- Turns a toothed belt back at the far end of a linear axis, running freely on a fixed axle.
- Datum: mid-belt on the axis.
- Belt: HTD 5M, 25 mm wide, with its pitch line 28.65 mm from the axis.
- Guide flanges: two rings, 60 mm outside, 46.3 mm bore and 1 mm thick, with inner faces at ±13.5.
- Bearings: two, 12 x 28 x 8 mm, at 5.5 to 13.5 and -12.5 to -4.5, with a 10 mm spacer ring between them. The outer rings turn with the pulley.
- The axle has a 16 mm collar on the plus side, beyond 13.5.
- The belt pulls with up to 735 N.
- Belt teeth cannot be cut in our shop.
- 600 a year.

Bought pulley bar in 6061-T6 brings the 36 teeth that this pitch radius needs, so the work left is turning. The toothed face is 27 mm wide, 2 mm more than the belt, with a 46 mm seat at each end for a flange. The seat's edge is staked over the flange, which needs no screws.

The outer rings turn under a load that always points the same way, so they would creep in a loose bore. I make it 27.985 mm, a light press on 28 mm.

Both bearings and the spacer go in from one side, against a shoulder with a 24 mm opening that clears the axle's collar. A circlip in a 29.4 x 1.3 mm groove closes the stack at -12.5. The bore is therefore a single straight diameter, turned in the same chucking as the flange seats, and the two bearings line up.

CAD program (CadQuery, mm):

```python
"""Idler pulley."""

import math
import cadquery as cq

LEAD_IN = 0.5  # chamfer at the mouth of the bearing bore
BELT_PITCH = 5
BELT_LAND = 0.57
TEETH = 36  # 180 mm of belt a turn
PITCH_R = TEETH * BELT_PITCH / (2 * math.pi)
IDLER_BEARING = (12, 28, 8)
BEARING_GRIP = 0.015  # of the outer rings, which turn with the pulley: N7
IDLER_SEAT_D = IDLER_BEARING[1] - BEARING_GRIP
PULLEY_D, FACE_W = round(2 * (PITCH_R - BELT_LAND), 2), 27
GROOVE_R, GROOVE_DEEP, TIP_R = 1.58, 2.16, 0.49  # HTD 5M with reduced backlash: the pulley is turned from stock pulley bar, which comes hobbed
FLANGE_T = 1
FLANGE_SEAT = 46
COLLAR_D, BOSS_Z = 43, 15.75
BEAD_D, BEAD_H = 47.6, 0.8  # the seat's edge, staked over the flange
IDLER_SHOULDER, SPACER_L = 24, 10
IDLER_SEAT_Z = FACE_W / 2
IDLER_CLIP_Z = IDLER_SEAT_Z - 2 * IDLER_BEARING[2] - SPACER_L
BORE_GROOVE = (29.4, 1.3)


def turned(profile):
    """A round body about z, from the corners (diameter, z) of its half section."""
    return cq.Workplane("XZ").polyline([(d / 2, z) for d, z in profile]).close().revolve(360, (0, 0, 0), (0, 1, 0))


def pulley_bar():
    """HTD 5M pulley bar."""
    bar = cq.Workplane("XY", origin=(0, 0, -FACE_W / 2))
    grooves = bar.polarArray(PULLEY_D / 2 - GROOVE_DEEP + GROOVE_R, 0, 360, TEETH).circle(GROOVE_R).extrude(FACE_W)
    return bar.circle(PULLEY_D / 2).extrude(FACE_W).cut(grooves).edges("|Z").fillet(TIP_R)


def pulley_wheel(staked):
    """The toothed wheel with both flange seats, before or after their edges are staked."""
    flange_out = FACE_W / 2 + FLANGE_T
    edge = [(FLANGE_SEAT, flange_out), (BEAD_D, flange_out), (BEAD_D, flange_out + BEAD_H), (COLLAR_D, flange_out + BEAD_H), (COLLAR_D, BOSS_Z)] if staked else [(FLANGE_SEAT, BOSS_Z)]
    half = [*edge, (0, BOSS_Z)]
    return pulley_bar().union(turned([(d, -z) for d, z in half[::-1]] + half))


staked = True

seat, (groove_d, groove_w) = IDLER_SEAT_D, BORE_GROOVE
bore = turned([(0, -BOSS_Z), (seat + 2 * LEAD_IN, -BOSS_Z), (seat, LEAD_IN - BOSS_Z), (seat, IDLER_CLIP_Z - groove_w), (groove_d, IDLER_CLIP_Z - groove_w), (groove_d, IDLER_CLIP_Z),
               (seat, IDLER_CLIP_Z), (seat, IDLER_SEAT_Z), (IDLER_SHOULDER, IDLER_SEAT_Z), (IDLER_SHOULDER, BOSS_Z), (0, BOSS_Z)])

result = pulley_wheel(staked).cut(bore)
```
